A pull rod links the rear piston of a small air gripper to the pin that swings both fingers. Distances run forward from its rear end.

- The rear piston has a 6.00 mm bore from 0.8 to 4.2 mm. Behind it is a 10.9 mm pocket, where a 10.5 mm spring pushes forward on the rod with up to 33 N.
- The front piston, with a 6.0 mm bore and a lip seal 5.8 mm wide when free, is slid on from the front. The lip runs between 6.9 and 13.8 mm.
- Cross pin: 2.98 mm, at 26.7 mm. The fingers' forks pass on both sides with 3.4 mm between them, and reach 4 mm behind the pin.
- Pull: 72 N, 180 times a minute, in greased air.
- 1,000 a year.

The seal goes on over the front end, so that end must be slimmer than its lip. The tongue is cut from a 5.2 mm diameter, which passes the 5.8 mm lip with 0.3 mm a side. A 15 degree ramp behind it then spreads the lip onto the 5.96 mm rod.

Two flats make the tongue 3 mm thick and 7.5 long, clear of the forks. At the 3 mm pin hole about 5.6 mm² remains, so 72 N gives 13 MPa. Stainless 303 is ample for that, turns freely and does not rust in damp air. The rod is turned, milled, reamed and deburred, then ground where it seals and is pressed.

A 10.5 mm flange, 0.8 thick, takes both spring and piston, so the 6.03 mm press seat carries no pull.

The part in CadQuery (millimetres):

```python
"""Stem."""

from math import cos, radians, tan
import cadquery as cq

FINE_EDGE = 0.15
BORE_RAMP, STEM_RAMP = 30, 15  # slopes of the lead-ins that seals pass
PIVOT_Z = 40.7
PIVOT_Y = 8
OPEN = 15
FORK_X = -0.7
STEM_BORE, STEM_D, STEM_SEAT_D = 6, 5.96, 6.03
CENTRE_BORE = 3
TONGUE_D, TONGUE_T, TONGUE_L, TONGUE_NOSE, TONGUE_R = 5.2, 3, 7.5, 2.8, 2
PISTON_B_FRONT = 20.4
PISTON_B_L = 10.7
B_POCKET = 6.5
FLANGE_D, FLANGE_L = 10.5, 0.8
BUMPER_SEAT = 0.8


def pin_station(angle):
    """The centre pin's distance from the rear face of the gripper's body, not of the rod, at this finger angle."""
    return PIVOT_Z + PIVOT_Y * tan(radians(angle)) + FORK_X / cos(radians(angle))


def ramp_length(large, small, slope=BORE_RAMP):
    """The length of a lead-in between two diameters."""
    return (large - small) / 2 / tan(radians(slope))


PISTON_B_REAR = PISTON_B_FRONT - PISTON_B_L
STEM_REAR = PISTON_B_REAR + B_POCKET - FLANGE_L
STEM_SEAT_END = PISTON_B_FRONT - BUMPER_SEAT - STEM_REAR
STEM_PIN_Z = round(pin_station(OPEN) - STEM_REAR, 2)
STEM_L = STEM_PIN_Z + TONGUE_NOSE
STEM_RAMP_Z = STEM_L - TONGUE_L - ramp_length(STEM_D, TONGUE_D, STEM_RAMP)


def sunk(work, d, depth, mouth):
    """A hole with a 90 degree lead-in, at the current locations."""
    return work.cskHole(d, mouth, 90, depth)


def half_section(*corners):
    """The half section of a round piece, from (diameter, z) corners."""
    return cq.Workplane("XZ").polyline([(d / 2, z) for d, z in corners]).close()


# Air and spring both press the flange against piston B.
# The tongue and its shoulders pass through the seal without touching; the ramp behind them spreads its lip.
stem = (
    half_section((0, 0), (FLANGE_D, 0), (FLANGE_D, FLANGE_L), (STEM_SEAT_D, FLANGE_L),
                 (STEM_SEAT_D, STEM_SEAT_END - FINE_EDGE), (STEM_D, STEM_SEAT_END), (STEM_D, STEM_RAMP_Z),
                 (TONGUE_D, STEM_L - TONGUE_L), (TONGUE_D, STEM_L), (0, STEM_L))
    .revolve(360, (0, 0, 0), (0, 1, 0))
    .faces(">Z").edges().fillet(TONGUE_R)
    .faces(">Z").workplane()
    .pushPoints([(s * (TONGUE_T + STEM_BORE) / 2, 0) for s in (1, -1)])
    .rect(STEM_BORE, STEM_BORE)
    .cutBlind(-TONGUE_L)
)
for s in (1, -1):
    side = cq.Workplane(cq.Plane(origin=(s * TONGUE_T / 2, 0, STEM_PIN_Z), xDir=(0, 1, 0), normal=(s, 0, 0)))
    stem = sunk(stem.copyWorkplane(side).pushPoints([(0, 0)]), CENTRE_BORE, TONGUE_T, CENTRE_BORE + 2 * FINE_EDGE)

result = stem
```
